A small gear motor moves a robot's head through a slipping clutch, so that a visitor's hand can't break the gears. This part joins the motor's shaft to that clutch.

Datum: the motor's mounting face; z along the shaft.

- Shaft: 6 mm, with a flat 0.5 mm deep from z = 3 to its end at 14. A boss, 10 mm across, stands 0.8 mm round its foot.
- The motor is screwed behind a plate, 3 or 4 mm thick, with a 15.5 mm hole. The part is fitted and locked from the plate's far side.
- Clutch: a sprung ring of stainless steel for a 10 mm seat, 5 mm wide, that slips at 0.55 N m.
- Round the ring sits a pinion with a 12 mm bore, from z = 8 to 14; it must not slide toward the motor.
- The seat will see occasional slipping, dry.
- Forty a year.

The part is turned from stainless steel 303, which needs no plating that could rub off under the ring. But slipping wears a soft seat, and 303 is soft, at some 200 HB, and can't be hardened by heat. Dry, it may also gall on the stainless ring, and the clutch would then hold beyond 0.55 N m and no longer guard the gears. Its wear in dry slipping is to be tested, and the slip torque with it, before a year's parts are turned. If it galls, or wears until the clutch slips too easily, the part is made from stainless steel 420, hardened to about 50 HRC.

It has two steps. From z = 8 to 14 it is 10 mm across, the ring's seat, with 2 mm of wall over the shaft. From 1 to 8 it is 14 mm: the step at 8 keeps the pinion off the motor, and the hub still passes the 15.5 mm hole with 0.75 mm all round. Starting at z = 1, it clears the motor's boss by 0.2 mm. The bore is 6.02 mm.

An M3 set screw bears on the shaft's flat. It sits at z = 5.7, so its thread begins at 4.2, just beyond the thicker plate, and a key reaches it from the side after the motor is mounted. When the clutch slips, 0.55 N m at the shaft's 3 mm radius is 183 N.

The part in CadQuery (millimetres):

```python
"""Pinion hub."""

import cadquery as cq

BREAK = 0.3
WORM_SHAFT = 6
WORM_OUT = 14
CLUTCH = (10, 12, 5)
PINION_HUB_OUT, PINION_HUB_IN, NECK_PINION_SCREW_Z = [(14, 1, 8), (CLUTCH[0], 8, WORM_OUT)], [(WORM_SHAFT + 0.02, 1, WORM_OUT)], 5.7

(flange_d, bottom, shoulder), (neck_d, _, top) = PINION_HUB_OUT
flange_r, neck_r, bore_r = flange_d / 2, neck_d / 2, PINION_HUB_IN[0][0] / 2

hub = (
    cq.Workplane("XZ")
    .polyline([
        # outside
        (flange_r - BREAK, bottom),
        (flange_r, bottom + BREAK),
        (flange_r, shoulder - BREAK),
        (flange_r - BREAK, shoulder),
        (neck_r, shoulder),
        (neck_r, top - BREAK),
        (neck_r - BREAK, top),
        # bore
        (bore_r + BREAK, top),
        (bore_r, top - BREAK),
        (bore_r, bottom + BREAK),
        (bore_r + BREAK, bottom),
    ])
    .close()
    .revolve(360, (0, 0, 0), (0, 1, 0))
)

# screw hole, through one side only
screw_hole = (
    cq.Workplane("YZ", origin=(0, 0, NECK_PINION_SCREW_Z))
    .circle(3 / 2)
    .extrude(flange_d)
)

result = hub.cut(screw_hole)
```
